Each rotor of a toy aircraft is driven through one pair of fine gears, module 0.3, with 0.08 mm of backlash. This part holds rotor and motor to each other inside a pod. Datum: rotor axis, part's underside.

- Two ball bearings 3 x 6 x 2: lower face at 2.7, upper face at 20.8. Wheel hub, 5.2 across, turns below them.
- Motor: 8.5 x 20, axis at 12.0, face at 1.0, shaft down with a 4.1 mm pinion already on. Its two 0.8 mm leads come down at 17.6.
- Pod: 23.7 mm inside, floor opening 22.6 mm; on the motor's side it opens into the arm, 11.5 mm wide inside at 13 and 9.1 mm at 18 from the axis; two cups 5.6 across, 10 mm from the axis, ±38° from the side away from the motor. A lip at 20.8 presses down.
- Screw 1.7 x 6 from below at 20.3, head seat at −2.1.
- Loads: lift 0.53 N, tooth force 0.75 N, motor heat 0.8 W, falls from 1 m.
- 160,000 a year.

With only 0.08 mm of backlash, the 12 mm between the axes has to come from one piece in one mould. ABS suits it, since it shrinks little and evenly.

The bearing tube has a seat at each end, 5.94 mm for the 6 mm rings, so they press in from below and above against shoulders. Their centres are 16.1 mm apart, which steadies the shaft.

The motor's cup is 7.3 mm high, with a bore of 8.42 mm over the 2 mm above its floor. Above that it widens, so the can starts easily, but so slowly that it passes the can's 8.5 mm only at a height of 6.2 mm. The can is thus gripped over some 5 mm, and pressing it home takes nearly twice the force that the 2 mm alone would. For a light press the bore must open to 8.52 mm right above those 2 mm, before the mould is cut. The hole in its floor is 5 mm, and lets the pinion through.

A ring on three spokes, joined to the motor's cup on the fourth side, rests on the edge of the floor's opening. It is cut away round the two cups, and these keep the carrier from turning. A tail takes 3.9 mm of the screw's length, and a slotted fork beside it grips the two leads. A wide web ties tube and cup together.

The part in build123d (millimetres):

```python
"""Drive carrier. Bearing tube, motor cup and spoked ring in one, so that the mesh is fixed; its underside lies on z = 0."""

import math
from build123d import *

WALL = 1.0
RIB = 0.9
DRAFT = 0.7  # degrees, on bosses and ribs
ARM_FLOOR = 29.3
PILOT_D = 1.35
FREE_D = 1.9
BOSS_D = 3.4
POD_HEAD_ROOM_D = 3.7
LEG_SCREW_U = -20.3
MOTOR_LEAD_D = 0.8
LEAD_GRIP = 0.1
FORK_U, FORK_L, FORK_TOP = -17.6, 2, 39.5  # place from the rotor axis, length, and top over the ground, as for the other heights down to TUBE_TOP
MODULE = 0.3
PINION_TEETH = 11
GEAR_TEETH = 69
MOTOR_U = -MODULE * (PINION_TEETH + GEAR_TEETH) / 2
MOTOR_D = 8.5
CARRIER_Z = ARM_FLOOR + WALL
BEARING = (3, 6, 2)  # MR63, open
LOWER_BEARING_Z, TUBE_TOP = 33, 51.1
TUBE_R, TUBE_BORE_D, SEAT_D = 4.05, 5.4, 5.94
RING_R, RING_H, CUP_H, CUP_BORE_D, CUP_GRIP, CUP_HOLE_D, TAIL_H = 11.75, 2.5, 7.3, 8.42, 2, 5, 5.2  # the cup's bore is straight over CUP_GRIP and drafted above, where it still grips the can up to 6.2
PEG_R = 10
PEG_ANGLE = 38
PEGS = [Rot(0, 0, s * PEG_ANGLE) * Pos(PEG_R, 0, 0) for s in (-1, 1)]


def turned(*profile):
    """A round body about z from corners (radius, z) or (radius, z, edge radius)."""
    with BuildPart() as body:
        with BuildSketch(Plane.XZ) as section:
            with BuildLine():
                Polyline(*[p[:2] for p in profile], close=True)
            make_face()
            for r, z, edge in (p for p in profile if len(p) > 2):
                fillet(section.vertices().sort_by_distance((r, z, 0))[0], edge)
        revolve(axis=Axis.Z)
    return body.part


def post(d, z0, z1, draft=DRAFT):
    """A drafted round post, d across at z0, that grows toward z1."""
    return turned((0, z0), (d / 2, z0), (d / 2 + abs(z1 - z0) * math.tan(math.radians(draft)), z1), (0, z1))


def rib(x0, x1, y0, y1, z0, z1, draft=DRAFT):
    """A drafted block, of the given outline at z0, that grows toward z1."""
    grow = 2 * abs(z1 - z0) * math.tan(math.radians(draft))
    with BuildPart() as block:
        for z, more in ((z0, 0), (z1, grow)):
            with BuildSketch(Plane.XY.offset(z)):
                with Locations(((x0 + x1) / 2, (y0 + y1) / 2)):
                    Rectangle(abs(x1 - x0) + more, abs(y1 - y0) + more)
        loft()
    return block.part


def bar(width, *profile, plane=Plane.XZ):
    """A profile of corners (x, z), width wide about y = 0; or on another plane."""
    with BuildPart() as block:
        with BuildSketch(plane):
            with BuildLine():
                Polyline(*profile, close=True)
            make_face()
        extrude(amount=width / 2, both=True)
    return block.part


def lead_slot(d, u, v, length, floor, top):
    """Grips a pair of leads side by side."""
    half = d - LEAD_GRIP / 2
    side = [(half - (top - floor) / 100, floor), (half, top - 0.3), (half + 0.25, top), (half + 0.25, top + 1)]
    return Pos(u, v) * bar(length + 1, *side, *[(-y, z) for y, z in reversed(side)], plane=Plane.YZ)


top, lower_seat, cup_r = TUBE_TOP - CARRIER_Z, LOWER_BEARING_Z + BEARING[2] - CARRIER_Z, MOTOR_D / 2 + RIB
with BuildPart() as carrier:
    add(turned((RING_R - RIB, 0), (RING_R, 0), (RING_R - 0.04, RING_H), (RING_R - RIB + 0.04, RING_H)))
    with Locations(*PEGS):  # the ring parts round the pod's two screw cups, which clock it
        add(post(POD_HEAD_ROOM_D + 2 * RIB + 0.3, 0, RING_H), mode=Mode.SUBTRACT)
    add(post(2 * TUBE_R - 0.2, top, 0, 0.55))
    with PolarLocations(0, 4):
        add(rib(TUBE_R - 1, RING_R - 0.4, -RIB / 2, RIB / 2, RING_H - 0.2, 0))
    add(rib(MOTOR_U, -TUBE_R + 1, -RIB, RIB, CUP_H - 0.5, 0))
    add(rib(LEG_SCREW_U, MOTOR_U, -RIB / 2, RIB / 2, TAIL_H - 1, 0))
    with BuildPart():  # the fork that holds the motor's leads where they come down beside the can
        add(rib(FORK_U - FORK_L / 2, FORK_U + FORK_L / 2, -MOTOR_LEAD_D - RIB, MOTOR_LEAD_D + RIB, FORK_TOP - CARRIER_Z, 0))
        add(lead_slot(MOTOR_LEAD_D, FORK_U, 0, FORK_L, WALL, FORK_TOP - CARRIER_Z), mode=Mode.SUBTRACT)
    with Locations((MOTOR_U, 0)):
        add(post(2 * cup_r - 0.1, CUP_H, 0, 0.55))
        add(turned((0, 0), (CUP_HOLE_D / 2, 0), (CUP_HOLE_D / 2, WALL), (CUP_BORE_D / 2, WALL), (CUP_BORE_D / 2, WALL + CUP_GRIP), (CUP_BORE_D / 2 + 0.05, CUP_H - 0.3),
                   (CUP_BORE_D / 2 + 0.2, CUP_H), (0, CUP_H)), mode=Mode.SUBTRACT)
    with Locations((LEG_SCREW_U, 0)):
        add(post(BOSS_D + 0.2, TAIL_H, 0))
        add(turned((0, 0), (FREE_D / 2, 0), (PILOT_D / 2 + 0.03, 0.3), (PILOT_D / 2 - 0.02, TAIL_H), (0, TAIL_H)), mode=Mode.SUBTRACT)
    add(turned((0, 0), (SEAT_D / 2 + 0.3, 0), (SEAT_D / 2 + 0.1, 0.3), (SEAT_D / 2 + 0.06, lower_seat - BEARING[2] - 0.2), (SEAT_D / 2, lower_seat - BEARING[2]), (SEAT_D / 2, lower_seat),
               (TUBE_BORE_D / 2, lower_seat), (TUBE_BORE_D / 2 - 0.14, top - BEARING[2]), (SEAT_D / 2, top - BEARING[2]), (SEAT_D / 2, top - 0.25), (SEAT_D / 2 + 0.15, top), (0, top)), mode=Mode.SUBTRACT)

result = carrier.part
```
